- This piece closes the top of a humanoid's left thigh, where a strut from the hip slides in as the body is raised.
- Datum: the leg's axis on the deck; x outboard, y to the rear, z up.
- Strut: 34 mm diameter, upright at x −7, y −9. Its lower end moves between z 555 and 755. It needs 2 mm of play all round and must catch the leg if someone pushes it with 50 N.
- The thigh's front and rear skins wrap round this piece. Their inside is a faceted section 122 mm wide at z 755, from y −62 to 63. The rear skin ends at z 764, the front one between 762 and 800.
- The hip's underside slopes from z 859 at x −62 to z 894 at x 37, at the lowest body height.
- Visible from above; indoors.
- 20 a year.

The strut sets the height of this piece. With the body fully raised its end is at z 755, so a guide that begins at 762 never loses it. I run a 38 mm bore from there to 842, which gives the 2 mm of play and 80 mm of guidance. The sleeve round it is 3 mm thick and hangs from the roof; a rounded collar stiffens the mouth, where a push on the leg lands.

The rest is a faceted shell with 2.5 mm walls, open below. It starts at z 735, so the rear skin overlaps it by 29 mm for the glue. The roof rises from about 813 inboard to about 848 outboard, following the hip's slope and staying clear of it.

Sleeve, collar and shell in one piece suit resin printing, which needs no mould for 20 a year. It is sanded and painted grey.

The model, in CadQuery:

```python
"""Left thigh top."""

import math
import cadquery as cq

WALL = 2.5
FAR = 400
THIGH = [(405, -35, 35, -40, 42, 16, 18, 14, 14), (430, -39, 39, -45, 44, 20, 22, 15, 15), (480, -42, 42, -50, 46, 24, 26, 17, 17), (530, -48, 48, -55, 50, 28, 29, 20, 20),
         (635, -56, 56, -60, 58, 29, 31, 24, 24), (755, -61, 61, -62, 63, 27, 30, 26, 26), (862, -62, 62, -58, 62, 25, 26, 26, 26)]
FACET_R = 6
THIGH_TOP_EDGE = [(-70, 810), (-36, 822), (-28, 832), (22, 836), (70, 850)]
THIGH_TOP_FOOT = 735
STRUT_D = 34
STRUT_X = -7
STRUT_Y = -9
STRUT_PLAY = 2


def stations(rows, offset, count):
    """Rows at even steps on curves that never overshoot the given ones, moved outward by offset."""
    steps = [math.hypot(b[0] - a[0], max(abs(v - u) for u, v in zip(a[1:5], b[1:5]))) for a, b in zip(rows, rows[1:])]
    rates = [[(v - u) / h for u, v in zip(a, b)] for a, b, h in zip(rows, rows[1:], steps)]
    slopes = [rates[0], *([2 * p * q / (p + q) if p * q > 0 else 0 for p, q in zip(a, b)] for a, b in zip(rates, rates[1:])), rates[-1]]
    even = []
    for i in range(count):
        s, k = i * sum(steps) / (count - 1), 0
        while k < len(steps) - 1 and s > steps[k]:
            s, k = s - steps[k], k + 1
        t, h = s / steps[k], steps[k]
        even.append([(1 + 2 * t) * (1 - t) ** 2 * a + t * (1 - t) ** 2 * h * p + t * t * (3 - 2 * t) * b + t * t * (t - 1) * h * q
                     for a, b, p, q in zip(rows[k], rows[k + 1], slopes[k], slopes[k + 1])])
    moved, ways = [], (-1, 1, -1, 1)
    for k, row in enumerate(even):
        a, b = even[max(k - 1, 0)], even[min(k + 1, count - 1)]
        flare = [way * (b[i] - a[i]) / (b[0] - a[0]) for i, way in enumerate(ways, 1)]
        mean = sum(flare) / 4
        rise = -offset * mean / math.hypot(1, mean)
        moved.append([row[0] + rise, *(v + way * (offset * math.hypot(1, f) + f * rise) for v, way, f in zip(row[1:5], ways, flare)), *row[5:]])
    return moved


def faceted_body(rows, offset=0, count=20):
    wires = []
    for z, x0, x1, y0, y1, *chamfers in stations(rows, offset, count):
        fw, fd, bw, bd = (c + 0.6 * offset for c in chamfers)
        corners = [(x0 + fw, y0), (x1 - fw, y0), (x1, y0 + fd), (x1, y1 - bd), (x1 - bw, y1), (x0 + bw, y1), (x0, y1 - bd), (x0, y0 + fd)]
        wires.append(rounded_outline(corners, FACET_R + offset, z))
    return cq.Workplane(obj=cq.Solid.makeLoft(wires))


def rounded_outline(corners, radius, z=0):
    """A closed outline with a radius at every corner."""
    points, arcs = [cq.Vector(x, y, z) for x, y in corners], []
    for a, b, c in zip(points[-1:] + points[:-1], points, points[1:] + points[:1]):
        u, v = (a - b).normalized(), (c - b).normalized()
        half = u.getAngle(v) / 2
        reach = radius / math.tan(half)
        arcs.append((b + u * reach, b + (u + v).normalized() * (radius / math.sin(half) - radius), b + v * reach))
    edges = []
    for arc, following in zip(arcs, arcs[1:] + arcs[:1]):
        edges.append(cq.Edge.makeThreePointArc(*arc))
        edges.append(cq.Edge.makeLine(arc[2], following[0]))
    return cq.Wire.assembleEdges(edges)


def thigh(offset):
    return faceted_body(THIGH, offset)


def below(drop):
    corners = [(x, z - drop) for x, z in THIGH_TOP_EDGE] + [(70, THIGH_TOP_FOOT - drop), (-70, THIGH_TOP_FOOT - drop)]
    return cq.Workplane("XZ").polyline(corners).close().extrude(FAR, both=True)


def make_left_thigh_top():
    shell = thigh(0).intersect(below(0)).cut(thigh(-WALL).intersect(below(WALL + 0.5)))
    # sleeve round the hip strut
    sleeve = cq.Workplane("XY", origin=(STRUT_X, STRUT_Y, 762)).circle(STRUT_D / 2 + STRUT_PLAY + 3).extrude(70)
    plate = cq.Workplane("XY", origin=(STRUT_X, STRUT_Y, 820)).rect(52, 66).extrude(22).edges("|Z").fillet(8)
    bore = cq.Workplane("XY", origin=(STRUT_X, STRUT_Y, 750)).circle(STRUT_D / 2 + STRUT_PLAY).extrude(120)
    return shell.union(sleeve).union(plate).cut(bore)


result = make_left_thigh_top()
```
